A rail trolley's undriven wheel turns on an axle in a bearing housing, and the housing's outer end needs closing against greenhouse damp while the outer bearing is kept from walking out. Measured from the housing's 70 mm end face, a 42 mm spigot stands 3 mm proud, with a 12 x 32 x 10 bearing flush in its end; the axle runs 4 mm past the bearing and carries an 18.5 mm clip there. Three M6 screws come through the housing on a 56 mm circle and reach 8 mm beyond the face. A knock on the machine can push the axle outward with 68 N, and 25 are needed a year.

The part has to centre on the spigot, hold the bearing's outer ring and touch nothing that turns. All of that is round, so it is turned from 6061 bar, 70 mm across and 12 thick.

A 42.1 mm recess, 3.2 deep, fits over the spigot. Its shoulder stops 0.2 mm short of the bearing, so the cap seats on the housing face and does not preload the ring. The shoulder's bore is 26 mm: it overlaps the 32 mm ring by 3 mm all round and clears the 18.5 mm clip. The bore goes on to 8.5 mm from the face, which leaves 1.5 mm beyond the axle's end and a closed back of 3.5 mm.

The three holes are tapped M6 right through, so the screws get 8 mm of thread and no nuts are needed behind. The 68 N push is trivial for them.

The part in build123d (millimetres):

```python
"""Idler cap.

Origin in the wheel's middle, with z along the axle toward the wheel. The housing's end face is at z = -67 (MOTOR_FACE), and the cap's back at z = -79.
"""

from math import cos, radians, sin
from build123d import *

WHEEL_WIDE = 44
COLLAR = 8
BEARING_WIDE = 10
BEARING_GAP = 20
NEAR_BEARING = -WHEEL_WIDE / 2 - COLLAR - BEARING_WIDE
FAR_BEARING = NEAR_BEARING - BEARING_GAP - BEARING_WIDE
IDLER_END = -74
HOUSING_D = 70
PILOT_D = 42
PILOT = 3
LIP_BORE = 26
HOUSING_CIRCLE = 56
MOTOR_FACE, CAP_T = FAR_BEARING + PILOT, 12


def polar(radius, degrees):
    return radius * cos(radians(degrees)), radius * sin(radians(degrees))


def rod(d, z0, z1, at=((0, 0),), mode=Mode.ADD):
    with Locations([(x, y, (z0 + z1) / 2) for x, y in at]):
        Cylinder(d / 2, abs(z1 - z0), mode=mode)


def bore(d, z0, z1, at=((0, 0),)):
    rod(d, z0, z1, at, Mode.SUBTRACT)


def outline(plane, points, rounds=()):
    """A polygon; rounds gives (index, radius) of its rounded corners."""
    with BuildSketch(plane) as sketch:
        Polygon(*points, align=None)
        for k, radius in rounds:
            fillet(sketch.vertices().sort_by_distance((*points[k], 0))[0], radius)
    return sketch.sketch


def turned(profile):
    """The half section of a turned piece, from (diameter, z) corners."""
    return outline(Plane.XZ, [(d / 2, z) for d, z in profile])


HOUSING_HOLES = [polar(HOUSING_CIRCLE / 2, 90 + 120 * k) for k in range(3)]
REGISTER_D, REGISTER_END, RELIEF_END = PILOT_D + 0.1, FAR_BEARING - 0.2, IDLER_END - 1.5
CAP_BACK = MOTOR_FACE - CAP_T
CAP_RIM = [(HOUSING_D - 1, MOTOR_FACE), (HOUSING_D, MOTOR_FACE - 0.5), (HOUSING_D, CAP_BACK)]
CAP_RECESS = [(REGISTER_D + 1, MOTOR_FACE), (REGISTER_D, MOTOR_FACE - 0.5), (REGISTER_D, REGISTER_END), (LIP_BORE, REGISTER_END), (LIP_BORE, RELIEF_END)]

with BuildPart() as cap:
    revolve(turned([(0, CAP_BACK), *CAP_RIM[::-1], *CAP_RECESS, (0, RELIEF_END)]), Axis.Z)
    bore(6, CAP_BACK, MOTOR_FACE, HOUSING_HOLES)

result = cap.part
```
